We need the front, belly and rear of a flameproof robot hull, 150 a year. Datum: mid-width at ground level, y rearward, z up, in mm.

- Flat side walls stand inside its width, outer faces 610 apart.
- The front deck rests at z 343, starting at y -578. The rear deck rests at z 302.5 and ends at y 530.
- The battery's lower front edge is at y -475, z 144. Below it come 4 mm of air and 16 mm stiffeners, which others design. A bulkhead at y -140 closes the battery bay. Behind it a keel at mid-width and cross ribs, all of 16 mm plate, are welded to the floor; others design these too.
- Drive housings, 132 in diameter, are centred at y 526, z 226.
- Rear fittings screw in at x ±38: M20 x 1.5 at x 38, z 252, and M25 x 1.5 at the other three places, z 208 and 252. Each needs five full threads.

An explosion inside gives 1 MPa; the test is 1.5. Keep the belly above z 110 and everything between y -590 and 620. It meets kerbs, water and heat.

The tub is one S355 plate, laser cut and bent five times. That leaves no seam across the belly, where kerbs strike.

The plate is 9.53 mm thick. M25 x 1.5 then engages 9.53 / 1.5 = 6.4 threads, so the fittings need no welded bosses. Their holes end within 10 mm of a bend, which would pull them oval, so they are bored and tapped after the hull is welded, not cut in the flat plate. The bare floor would not hold the pressure over the length of either bay, so it relies on the stiffeners under the battery and on the keel and ribs behind the bulkhead. The inside bend radius is 22, over twice the thickness, to spare the outer skin.

The belly lies at z 115, which puts its inner face at 124.5, under the stiffeners. The nose slopes up at 40 degrees and passes the battery's edge with 2.7 mm to spare. The rear wall's inner face is at y 596.5, 4.5 behind the drive housings. The top of that wall turns forward to y 515 and gives the rear deck a 15 mm ledge to be welded on. The ledge's underside, at z 293, passes only 1 mm above the drive housings. A bend that sags by one degree would touch them, so it is measured, and corrected if need be, before they go in.

The long outer edges are broken by 0.4 for the hands that guide it. The tub weighs 70 kg, so a hoist lifts it.

CAD program (CadQuery, mm):

```python
"""Tub."""

import math
import cadquery as cq

EDGE = 0.4
HULL_W = 610
WALL = 9.53
HULL_BEND_R = 22
FRONT_Y = -578
REAR_Y, TAIL_Y = 606, 515
NOSE_Z = 215
BELLY_Z, BELLY_FRONT_Y, BELLY_REAR_Y, STERN_Z = 115, -459, 535, 175
BATTERY_DECK_Z, DRIVE_DECK_Z = 360, 325
BATTERY_DECK_T, DRIVE_DECK_T = 17, 22.5  # what is left when the welded hull has been faced
BATTERY_RIM_Z, DRIVE_RIM_Z = BATTERY_DECK_Z - BATTERY_DECK_T, DRIVE_DECK_Z - DRIVE_DECK_T
TUB_LINE = [(FRONT_Y, BATTERY_RIM_Z), (FRONT_Y, NOSE_Z), (BELLY_FRONT_Y, BELLY_Z), (BELLY_REAR_Y, BELLY_Z),
            (REAR_Y, STERN_Z), (REAR_Y, DRIVE_RIM_Z), (TAIL_Y, DRIVE_RIM_Z)]
REAR_FITTINGS = {"Stop button": (-38, 252, 25), "Antenna": (38, 252, 20), "Key switch": (-38, 208, 25),
                 "Charge socket": (38, 208, 25)}  # x, z, thread


def polar(r, degrees, about=(0, 0)):
    return about[0] + r * math.cos(math.radians(degrees)), about[1] + r * math.sin(math.radians(degrees))


def heading(a, b):
    return math.degrees(math.atan2(b[1] - a[1], b[0] - a[0]))


def turns(line):
    """The angle by which a polyline turns left at each corner."""
    ways = [heading(a, b) for a, b in zip(line, line[1:])]
    return [(b - a + 180) % 360 - 180 for a, b in zip(ways, ways[1:])]


def inset(line, by):
    """The parallel to a polyline, on its left."""
    ways = [heading(a, b) for a, b in zip(line, line[1:])]
    corners = [polar(by / math.cos(math.radians(t / 2)), w + t / 2 + 90, p) for p, w, t in zip(line[1:], ways, turns(line))]
    return [polar(by, ways[0] + 90, line[0]), *corners, polar(by, ways[-1] + 90, line[-1])]


def bend(body, line, r):
    """Round the edges along X at the inner corners of a polyline in the side view."""
    return body.edges("|X").filter(
        lambda e: any(math.dist((e.Center().y, e.Center().z), p) < EDGE for p in line[1:-1])
    ).fillet(r)


inside = inset(TUB_LINE, WALL)
tub = (
    cq.Workplane("YZ")
    .polyline([*TUB_LINE, *reversed(inside)])
    .close()
    .extrude(HULL_W / 2, both=True)
)
tub = bend(tub, inside, HULL_BEND_R)
tub = bend(tub, TUB_LINE, HULL_BEND_R + WALL)

# the chamfer runs on from the belly along the whole outside of the tub
tub = tub.faces("<Z").edges("|Y").chamfer(EDGE)

for x, z, d in REAR_FITTINGS.values():  # tapped entries
    entry = cq.Workplane("XZ", origin=(x, REAR_Y, z)).circle(d / 2).extrude(WALL + 1)
    tub = tub.cut(entry)

result = tub
```
